- Seals the build opening in the top of a pass box, so that no unfiltered room air is drawn into its casing.
- Datum: centre of the opening, which is 508 mm square.
- The lid above is flat, 566 square, with corners of 8 radius. The cabinet's top below is flat too.
- Twenty M4 screws join them, 108 apart on a 540 square. On each screw a metal spacer, 8 outside and 2 high, sets the gap between the faces to 2 mm.
- The spacers should stay in this part while the lid is handled.
- The closing force should stay below 100 N a screw, as the lid is thin sheet.
- It stays squeezed for the cabinet's life; the wall may close over it. 15 to 30 °C, slight suction inside, some alcohol vapour.
- 600 a year.

The gap is fixed at 2 mm by the spacers, so the gasket's free thickness sets the squeeze. I take soft closed-cell EPDM foam 3 thick, which is then pressed by a third. Closed cells keep air from seeping through the band.

At that squeeze the foam pushes back with about 25 kPa. A band 23 wide has some 48,800 mm², which makes 1220 N, or 61 N for each of the 20 screws. A much harder foam would exceed the 100 N allowed.

The outline is 564 square, 1 mm inside the lid's edge, and the inner edge is 518, 5 mm back from the opening. The screw line runs near the middle of the band, with at least 7 mm of foam on either side of every hole.

The holes are 7.7 for spacers of 8, so the foam grips them. A self-adhesive face holds the gasket to the lid. A steel-rule die cuts outline and holes in one stroke, which suits 600 a year.

CAD program (FreeCAD, mm):

```python
"""Lid gasket."""

import FreeCAD as App
import Part
from FreeCAD import Vector

FOAM_T = 3
FOAM_INSET = 1
LID_FOAM_W = 23
FOAM_HOLE = 7.7
COVER_R = 8
LID = 566
LID_SCREWS = 540
LID_ROW = 6


def border(w, h, across, up):
    """Evenly spaced points round a rectangle, so many to a side with the corners."""
    return [(w * (i / (across - 1) - 0.5), h * (j / (up - 1) - 0.5)) for j in range(up) for i in range(across) if i in (0, across - 1) or j in (0, up - 1)]


LID_HOLES = border(LID_SCREWS, LID_SCREWS, LID_ROW, LID_ROW)


def rounded_plate(w, h, t, r):
    """Plate on z = 0, centred on the origin, with rounded corners."""
    box = Part.makeBox(w, h, t, Vector(-w / 2, -h / 2, 0))
    corners = [e for e in box.Edges if e.BoundBox.ZLength > t / 2]
    return box.makeFillet(r, corners)


def ring_plate(outer, inner, t, holes, hole, r):
    """Flat frame on z = 0."""
    cutters = [rounded_plate(*inner, t, r)]
    cutters += [Part.makeCylinder(hole / 2, t, Vector(x, y, 0)) for x, y in holes]
    return rounded_plate(*outer, t, r).cut(cutters)


plate = (LID, LID)
r = COVER_R
wide = LID_FOAM_W
holes = LID_HOLES

outer = [side - 2 * FOAM_INSET for side in plate]

result = ring_plate(outer, [side - 2 * wide for side in outer], FOAM_T, holes, FOAM_HOLE, r - FOAM_INSET)
Part.show(result)
```
